On the sloping tail of an outdoor robot, two sockets, a charge gauge and a start button sit together where the operator can reach them. This piece carries them and closes the opening behind.

Datum: centre of the opening.

- Opening in the shell: 192 × 34, with a foam gasket 4.5 wide round it
- Screw bosses for 2.9 mm tapping screws at x = ±104, y = ±16
- A groove in the shell leaves 226 × 50 for this piece
- Two sockets: M20 thread, front flange 34 × 34, nut 30 across flats behind
- Gauge: M10 thread, front 56 × 12
- Button: M10 thread, front 19 across
- Rain and gloved hands
- 20 needed each year

Everything mounts through round holes with a nut behind, so a flat sheet is enough. I cut it by laser from 6 mm 5052-H32, which stands up to weather and takes paint.

At 222 × 46 it overlaps the opening by 6 mm above and below. That covers the 4.5 mm gasket and still stays inside the groove. The screws sit at the ends, outside the gasket, so it runs round the opening unbroken. The thickness is there to keep the rain out: the screws are 208 mm apart, and foam at about 0.035 MPa along both long sides pushes with 0.3 N/mm, enough to bow 1.5 mm sheet by 8 mm, while the foam stands only 0.5 mm proud and so would go slack in the middle. At 6 mm the sheet bows about 0.13 mm, and the foam stays pressed all round. The tapping screws are 13 mm long to suit; the gauge's thread, the shortest at 12 mm, still takes its 5 mm nut.

All four fittings lie on the centre line, because the opening is only 34 high. The M20 nuts are 34.6 across their corners, so they must end up with two flats level to pass through it. The sockets are at x = 66 and 30; 36 mm apart, their flanges have 2 mm between them. The gauge at −32 and the button at −78 leave 8.5 mm between their fronts, enough to press one with a glove. Holes are 20.4 and 10.4, and 3.2 for the screws. The corners have a 4 mm radius.

The model, in CadQuery:

```python
"""Switch panel."""

import cadquery as cq

PANEL_SCREWS = [(x, y) for x in (-104, 104) for y in (-16, 16)]
TETHER_AT, SERVICE_AT, GAUGE_AT, BUTTON_AT = 66, 30, -32, -78
PANEL_T = 6                                           # keeps the gasket pressed midway between the end screws


def make_switch_panel():
    return (
        cq.Workplane("XY")
        .box(222, 46, PANEL_T, centered=(True, True, False))
        .edges("|Z").fillet(4)
        .faces(">Z").workplane(origin=(0, 0, 0))
        .pushPoints(PANEL_SCREWS).hole(3.2)
        .pushPoints([(TETHER_AT, 0), (SERVICE_AT, 0)]).hole(20.4)
        .pushPoints([(GAUGE_AT, 0), (BUTTON_AT, 0)]).hole(10.4)
    )


result = make_switch_panel()
```
